A cross trainer's pedal hangs from a swing arm, a steel tube 38 mm in diameter with 5 mm walls. This part joins the tube's lower end to a bearing eye, a steel sleeve 44 mm in diameter and 40 mm long that lies across the arm, its axis 28 mm beyond the tube's end. The tube has 8.4 mm holes in its front wall, 22 and 60 mm from that end, for M8 x 16 screws. The eye must come off the tube for service, because a close-fitting collar slides off over this end, so nothing may stand outside the tube's 38 mm except the eye and screw heads. The load is 3.7 kN along the arm, 1 kN fore and aft, and 35 N·m sideways, repeated every stride. 4,000 a year.

The collar has to pass over the tube's end, so the joint must be inside the tube and must come apart. I use a solid bar that fits in the bore, welded to the eye and held by the two screws.

The bar is S355, which welds well, turned to 27.5 mm for the 28 mm bore. It is 93 mm long and reaches 82 mm into the tube, so side loads are taken by the bore over that length and not by the screws alone. The end toward the eye is hollowed to the eye's 44 mm curve for the weld.

Two M8 threads go across it, 50 and 88 mm from the eye's axis, to match the tube's holes. Each screw carries half of 3.7 kN in shear, about 50 MPa, and has some 11 mm of thread in the bar.

At the tube's mouth, 1 kN x 28 mm = 28 N·m on 2,040 mm³ gives 14 MPa, and the sideways 35 N·m gives 17 MPa. Both are low enough for a load that repeats at every stride.

The part in CadQuery (millimetres):

```python
"""Swing foot. Z runs up the tube; Z = 0 is 17 mm above the eye's axis, which lies along X, and the tube's end is at Z = 11."""

import cadquery as cq

SMALL_EYE = 44
PLUG_D, PLUG_FROM, PLUG_L, PLUG_SCREWS = 27.5, 17, 110, (50, 88)

# A round piece along Z from 0
foot_plug_blank = (
    cq.Workplane("XY")
    .circle(PLUG_D / 2)
    .extrude(PLUG_L - PLUG_FROM)
    .faces("<Z or >Z")
    .edges()
    .chamfer(0.5)
)

cope = (
    cq.Workplane("YZ", origin=(0, 0, -PLUG_FROM))
    .circle(SMALL_EYE / 2)
    .extrude(PLUG_D, both=True)
)

screws = (
    cq.Workplane("XZ")
    .pushPoints([(0, z - PLUG_FROM) for z in PLUG_SCREWS])
    .circle(8 / 2)
    .extrude(PLUG_D, both=True)
)

result = foot_plug_blank.cut(cope).cut(screws)
```
